When the spray gun closes, this non-return valve must trap the pressure in the hose, and hold it drop-tight, or the washer's unloader will not stay open.

- **Seat:** a cone of 60 degrees in a brass body, 11 mm wide at its mouth (the datum) and narrowing to 7 mm. Water arrives through the 7 mm hole.
- **Room:** beyond the mouth the body's bore is 22 mm wide. From 14 mm on there is a 14 mm guide bore, with a stop at 31.5 mm.
- **Travel:** 3.5 mm, pushed shut by a light spring, 10.4 mm outside, whose end stands 18 mm from the mouth.
- **Flow:** 15 L/min must get through into the guide bore, with at least the area of a 6 mm hole.
- **Pressure:** up to 355 bar from behind when shut.
- **Number:** 1,000 a year, in cold water.

Metal on metal will not stay drop-tight with site water, and rubber alone would be crushed by 355 bar. The nose therefore uses both. A 2 mm O-ring in a 2.2 mm groove meets the seat first; then a cone of the same 60 degrees lands in front of it, takes the load and closes the gap.

I turn it in stainless steel 303, which cuts cleanly and stands in water for years.

The skirt is 13.9 mm across, 0.1 mm under its guide, and ends 28 mm from the mouth, which leaves the 3.5 mm of travel. Since it fills the guide, the water has to go through the poppet. Between nose and skirt the body is 10 mm across, and there a 6 mm cross hole opens on both sides into a 7 mm bore. That bore has 38 mm², against 28 mm² for a 6 mm hole. An 11 mm counterbore, 10 mm deep, holds the spring.

CAD program (CadQuery, mm):

```python
"""Check poppet."""

from math import radians, tan
import cadquery as cq

SLOPE = tan(radians(30))
SEAT_MOUTH = 11
POPPET_D = 14

POPPET_GLAND = (6.2, 0, 2.2)  # its O-ring meets the seat first; the cone in front of it then takes the load and shuts the gap
POPPET_CONE = [(SEAT_MOUTH - 2 * z * SLOPE, z) for z in (POPPET_GLAND[2], 4)]
POPPET_OUTSIDE = [
    (POPPET_D - 0.1, -28),
    (POPPET_D - 0.1, -13),
    (10, -12),
    (10, 0),
    (POPPET_GLAND[0], 0),
    (POPPET_GLAND[0], POPPET_GLAND[2]),
    *POPPET_CONE,
]
POPPET_BORE, POPPET_PORT = [(11, 10), (7, 24)], (6, -8)

# Outline (diameter, z), closed along the axis
poppet = (
    cq.Workplane("XZ")
    .polyline([(0, -28), *[(d / 2, z) for d, z in POPPET_OUTSIDE], (0, 4)])
    .close()
    .revolve(360, (0, 0, 0), (0, 1, 0))
)

# A stepped hole: (diameter, depth) for each step
for d, depth in POPPET_BORE:
    poppet = poppet.cut(cq.Workplane("XY", origin=(0, 0, -28)).circle(d / 2).extrude(depth))

poppet = poppet.cut(
    cq.Workplane("YZ", origin=(-10, 0, POPPET_PORT[1])).circle(POPPET_PORT[0] / 2).extrude(20)
)

result = poppet
```
